An instrument box under a locomotive needs a floor that seals it to IP67 and holds its inertial unit in a fixed relation to the shelf below. With the box's middle as datum and x forward, the shelf has M10 threads at x = −50 and 86, y = ±116, and 8 mm dowels standing 12 mm proud at x = −22, y = ±116. The box's 200 mm square wall has M4 threads 12.5 mm deep at (±95, ±55) and (±55, ±95), and a gasket inside them. The inertial unit, centred at x = −33, needs M5 threads 80 × 104 mm apart and two 6 mm dowels on its centreline, 104 mm apart; a circuit board centred at x = 53 stands on M3 studs 51 × 101 mm apart, 6 mm long. The filled box weighs about 10 kg and sees 21 g; 12 are built a year.

Every hole inside the gasket is a possible leak, so all of those are blind, and the through holes lie outside it. This sets the outline: the plate is 264 mm wide, 32 mm past the wall on two sides, for the M10 bolts and dowels.

It is 19 mm thick. The deepest holes, for M5, are drilled 14 mm and leave about 4 mm of metal under their points. The wall's M4 screws come from below in 10 mm deep counterbores, so their heads clear the shelf and 11 mm of a 20 mm screw enters the wall.

One shelf dowel fits a round hole and the other a slot 1 mm longer than wide, pointing at the first. The pair fixes the angle without fighting over its spacing.

Aluminium 6061 keeps it light. The outline is laser-cut; both faces are milled, because gasket and inertial unit need them flat. Only the outside is painted.

The part in build123d (millimetres):

```python
"""Box base."""

import math
from build123d import *

SIDES = (-1, 1)
CORE = {3: 2.5, 4: 3.3, 5: 4.2, 6: 5, 8: 6.8, 10: 8.5, 12: 10.2, 16: 14, 20: 17.5}
CLEAR = {3: 3.4, 4: 4.5, 5: 5.5, 6: 6.6, 8: 9, 10: 11, 12: 13.5, 16: 17.5}
DRILL_POINT = 140
PRESS, SLIP, DOWEL_FLOAT = 0.03, 0.03, 1  # a dowel is pressed into one piece; the piece that comes off has one hole and one slot
SEAT_DOWEL_D = 6
DOWEL_DEPTH = 10
BOX = 200
BOX_R = 8
BOX_BASE_W, BOX_BASE_T = 264, 19
BOX_SCREW_PITCH = 110
BOX_BOLT_XS, BOX_BOLT_Y, BOX_DOWEL_X, BOX_DOWEL_D = (-50, 86), 116, -22, 8
BASE_COUNTERBORE = (8, 10)
SCREW_EDGE = 5
IMU_X = -33
IMU_PITCH = (80, 104)
IMU_TAP = (5, 11.5, 14)
PROCESSOR_X = 53
PROCESSOR_PITCH = (51, 101)
STANDOFF_TAP = (3, 7, 8.5)
DOWN = (Align.CENTER, Align.CENTER, Align.MAX)
X = Vector(1, 0, 0)
Z = Vector(0, 0, 1)


def corners(pitch, centre=(0, 0)):
    return [(centre[0] + i * pitch[0] / 2, centre[1] + j * pitch[1] / 2) for i in SIDES for j in SIDES]


BOX_SCREWS = corners((BOX - 2 * SCREW_EDGE, BOX_SCREW_PITCH)) + corners((BOX_SCREW_PITCH, BOX - 2 * SCREW_EDGE))
BOX_BOLTS = [(x, side * BOX_BOLT_Y) for x in BOX_BOLT_XS for side in SIDES]
BOX_DOWELS = [(BOX_DOWEL_X, side * BOX_BOLT_Y) for side in SIDES]
IMU_DOWELS = [(IMU_X, side * IMU_PITCH[1] / 2) for side in SIDES]


def hole(d, depth):
    Cylinder(d / 2, depth, align=DOWN, mode=Mode.SUBTRACT)


def blind_hole(d, depth, core, drilled):
    """Threaded or reamed to d over depth, and drilled on to the drill's point."""
    point = core / 2 / math.tan(math.radians(DRILL_POINT / 2))
    with BuildPart(mode=Mode.PRIVATE) as tool:
        with BuildSketch(Plane.XZ):
            Polygon((0, 0), (0, -drilled - point), (core / 2, -drilled), (core / 2, -depth), (d / 2, -depth), (d / 2, 0), align=None)
        revolve(axis=Axis.Z)
    add(tool.part, mode=Mode.SUBTRACT)


def tapped(m, depth, drilled):
    blind_hole(m, depth, CORE[m], drilled)


def dowel_hole(d, depth):
    blind_hole(d, depth, round(d) - 0.2, depth + 1)


def dowel_slot(plane, dowels, d):
    """The face of the slot for the second of two dowels; it points at the first."""
    (x0, y0), (x1, y1) = dowels
    with BuildSketch(plane, mode=Mode.PRIVATE) as slot, Locations((x1, y1)):
        SlotCenterToCenter(DOWEL_FLOAT, d + SLIP, rotation=math.degrees(math.atan2(y1 - y0, x1 - x0)))
    return slot.sketch


def counterbored(m, counterbore, through):
    hole(CLEAR[m], through)
    hole(*counterbore)


def on(plane, points):
    return Locations(*[plane.location * Pos(x, y) for x, y in points])


floor = Plane.XY.offset(BOX_BASE_T)
with BuildPart() as base:
    with BuildSketch():
        RectangleRounded(BOX, BOX_BASE_W, BOX_R)
    extrude(amount=BOX_BASE_T)
    for d, points in ((CLEAR[10], BOX_BOLTS), (BOX_DOWEL_D + SLIP, BOX_DOWELS[:1])):
        with on(floor, points):
            hole(d, BOX_BASE_T)
    extrude(dowel_slot(floor, BOX_DOWELS, BOX_DOWEL_D), amount=BOX_BASE_T, dir=-Z, mode=Mode.SUBTRACT)
    with on(Plane((0, 0, 0), X, -Z), BOX_SCREWS):
        counterbored(4, BASE_COUNTERBORE, BOX_BASE_T)
    with on(floor, corners(IMU_PITCH, (IMU_X, 0))):
        tapped(*IMU_TAP)
    with on(floor, IMU_DOWELS):
        dowel_hole(SEAT_DOWEL_D - PRESS, DOWEL_DEPTH)
    with on(floor, corners(PROCESSOR_PITCH, (PROCESSOR_X, 0))):
        tapped(*STANDOFF_TAP)

result = base.part
```
